Suspension links on a light van end in rubber bushes. This part holds the bush and joins it to the link.

- The bush is 29.5 mm across when free and is meant to be squeezed into a 28 mm bore. Its rubber is 34 mm long, with a 1.5 mm chamfer round each end.
- The bush's inner sleeve is clamped between two cheeks 36 mm apart.
- The link is a steel tube, 20 x 2 or 25 x 2.5 mm, which meets the part near its middle, at 56° to 90° to the bush's axis. Its end is coped to suit whatever outside you choose, and welded.
- When one wheel hangs, the link tilts up to 8° between the cheeks, and metal must not touch metal.
- Worst load, in hard braking: 5 kN across the axis.
- Water, salt and grit. 5,400 a year.

Tilt decides the length. At 8°, a ring 30 mm long and 35 mm across reaches 15 cos 8° + 17.5 sin 8° = 17.3 mm from the middle, inside the 18 mm to each cheek. At 32 mm it would reach 18.3 mm and strike.

The bore is 28 mm, as the bush asks. With 35 mm outside, the wall is 3.5 mm. Under 5 kN its two sides carry 5,000 / (2 x 3.5 x 30) = 24 MPa of plain pull. Bending asks more. The 20 mm tube is the worse of the two, as it holds only a fifth of the ring stiff. With the rubber pushing on the far half of the bore, the moment beside it is about 0.16 x 5,000 x 15.75 = 12,600 N mm, which gives 12,600 / (30 x 3.5² / 6) = 206 MPa. Together they make 230 MPa, only just below the 235 MPa at which S235 yields, and a wall of 2.5 mm would bend at well over 350 MPa. So the wall is there for the load as well as for the weld: it is thicker than either tube welded to it.

The part is turned from S235 tube, which saves boring out solid bar 5,400 times a year and welds easily. All edges have a 0.5 mm chamfer, which leaves no sharp edge to cut the rubber and makes the ring fit either way round. It opens the mouth to 29 mm only, less than the free rubber's 29.5 mm: the bush's own chamfers, which narrow its ends to 26.5 mm, lead it in.

The part in CadQuery (millimetres):

```python
"""Eye."""

import cadquery as cq

EYE_D = 35
EYE_L = 30
BUSH_D = 28
LEAD = 0.5

result = (
    cq.Workplane("XY")
    .circle(EYE_D / 2)
    .circle(BUSH_D / 2)
    .extrude(EYE_L / 2, both=True)
    .faces("<Z or >Z")
    .edges()
    .chamfer(LEAD)
)
```
